Air pressure on one vane must turn this shaft through 90 degrees, and the shaft must turn a cam. Take z = 0 at the middle of the chamber, plus away from the cam.

Chamber: 33 mm bore, 25.5 mm high. A fixed rubber seal wipes a 19 mm hub. The vane's own rubber will be moulded on and needs at least 1 mm at all three edges. Both end walls have a 17.5 mm mouth, then an O-ring 13 × 2 in a 16.6 mm recess. Two bearings, 8 mm bore and 5 mm wide, start 15.95 mm either side of z = 0.

The cam's hub bears on the front bearing at z −20.95. Its bore has two flats 6 mm apart, which lie parallel to the vane and so time the cam, and runs to z −28.35, where an M4 × 12 bolt head pulls it up.

Peak torque is 1.18 N m at 0.6 MPa, with 398 N sideways in the chamber and up to 227 N on the cam at z −29. The air carries condensate. Build rate: 1,500 a year.

The shaft needs ground journals and a hub smooth enough for a rubber seal, which points to steel. I use C45, turned with a full disc that is milled back to one vane, then ground, polished and nickel plated against condensate.

The vane is 3 mm thick, reaches a radius of 15.2 mm and is 22.9 mm high. That leaves 1.3 mm for rubber at each edge. The roots have 5 mm radii.

Beyond the hub, 16.2 mm necks enter the end walls by 0.5 mm and keep the O-rings off their lead-in cones. Then come 13 mm O-ring lands, shoulders and 8.005 mm journals for pressed bearings.

The front end has two flats, 5.96 mm across. Where they begin, the cam's 227 N acts 8.4 mm away and bends the drilled section to 227 × 8.4 / 34 = 56 MPa. It stops 0.3 mm short of the bolt head's seat, so the bolt clamps the cam to the bearing. A plain mouth, 4 mm deep, in the threaded hole gives the bolt length to stretch.

The part in CadQuery (millimetres):

```python
"""Vane shaft. Origin: the chamber's middle; the vane points along +x."""

import cadquery as cq

PITCH = {2: 0.4, 4: 0.7, 5: 0.8}  # ISO metric coarse
RUN_OUT = 2  # pitches of drilled hole under a blind thread
LEAD = 0.3
PAD_H = 2
JAW_PIN_OUT = 4
BLOCK_H = 29.5
BAR_H = 12
HOLDER_FLOOR = 2
CAM_GAP = 0.5
FLATS_W, FLATS_PLAY, DRAW_GAP = 6, 0.04, 0.3  # across the shaft's two flats; the gap at both their ends leaves the joint bolt room to draw
JOINT_BOLT = 4
JOINT_THREAD_DEPTH = 13
JOINT_BORE_DEPTH = 2.4
STRETCH_D, STRETCH_L = 4.2, 4  # plain mouth of its hole, in which the bolt stretches
CHAMBER_H = 25.5
FLANGE_H = 3
SEAL_BORE = 13
SEAL_ROOM_H = 3.2
BEARING_BORE = 8
BEARING_W = 5
JOURNAL_FIT = 0.005
HUB_D = 19
SHOULDER_D = 10.4
SHOULDER_H = 0.2
NECK_D, NECK_IN = 16.2, 0.5  # the neck enters the end wall and keeps the O-ring off its lead-in
VANE_R, VANE_T, VANE_H, VANE_ROOT = 15.2, 3, 22.9, 5  # the steel core
FACE_Z = JAW_PIN_OUT + PAD_H
HOLDER_Z = FACE_Z + BAR_H
CAM_Z = HOLDER_Z + HOLDER_FLOOR + CAM_GAP
SHOULDER_Z = FACE_Z + BLOCK_H
CHAMBER_Z = SHOULDER_Z + FLANGE_H + CHAMBER_H / 2
NECK_END, BEARING_AT = (CHAMBER_H / 2 + beyond for beyond in (NECK_IN, SEAL_ROOM_H))  # from the chamber's middle
SHAFT_TOP = BEARING_AT + BEARING_W
SHAFT_END = CAM_Z + JOINT_BORE_DEPTH + DRAW_GAP - CHAMBER_Z
FLATS_L = DRAW_GAP - SHAFT_TOP - SHAFT_END


def drilled_depth(size, thread_depth):
    return thread_depth + RUN_OUT * PITCH[size]


def tapped_hole(body, size, depth):
    """A blind threaded hole, up from the body's lower end."""
    body = body.faces("<Z").workplane(origin=(0, 0, 0)).hole(size, depth)
    return body.faces("<Z").workplane(origin=(0, 0, 0)).hole(size - PITCH[size], drilled_depth(size, depth))


def hub_and_vane():
    """The steel section of the shaft within the chamber."""
    vane = cq.Workplane().center(VANE_R / 2, 0).rect(VANE_R, VANE_T).extrude(VANE_H / 2, both=True)
    return (
        cq.Workplane()
        .circle(HUB_D / 2)
        .extrude(VANE_H / 2, both=True)
        .union(vane)
        .edges("|Z and (not >X)")
        .fillet(VANE_ROOT)
    )


def shaft_end(length):
    """One end of the vane shaft, from its tip to the hub's neck: journal, shoulder and O-ring land."""
    journal, land_end = (BEARING_BORE + JOURNAL_FIT) / 2, BEARING_AT - SHOULDER_H
    return [(journal - LEAD, length), (journal, length - LEAD), (journal, BEARING_AT),
            (SHOULDER_D / 2, BEARING_AT), (SHOULDER_D / 2 + SHOULDER_H, land_end), (SEAL_BORE / 2 - LEAD / 2, land_end),
            (SEAL_BORE / 2, land_end - LEAD), (SEAL_BORE / 2, NECK_END), (NECK_D / 2, NECK_END)]


front = [(r, -z) for r, z in reversed(shaft_end(-SHAFT_END))]
shaft = (
    cq.Workplane("XZ")
    .polyline([(0, SHAFT_TOP), *shaft_end(SHAFT_TOP), *front, (0, SHAFT_END)])
    .close()
    .revolve(360, (0, 0, 0), (0, 1, 0))
    .union(hub_and_vane())
)

# the two flats that time the cam
tip = cq.Workplane("XY", origin=(0, 0, SHAFT_END))
tongue = tip.rect(3 * BEARING_BORE, FLATS_W - FLATS_PLAY).extrude(FLATS_L)
shaft = shaft.cut(tip.circle(BEARING_BORE).extrude(FLATS_L).cut(tongue))

shaft = tapped_hole(shaft, JOINT_BOLT, JOINT_THREAD_DEPTH)
shaft = shaft.faces("<Z").workplane(origin=(0, 0, 0)).hole(STRETCH_D, STRETCH_L)

result = shaft
```
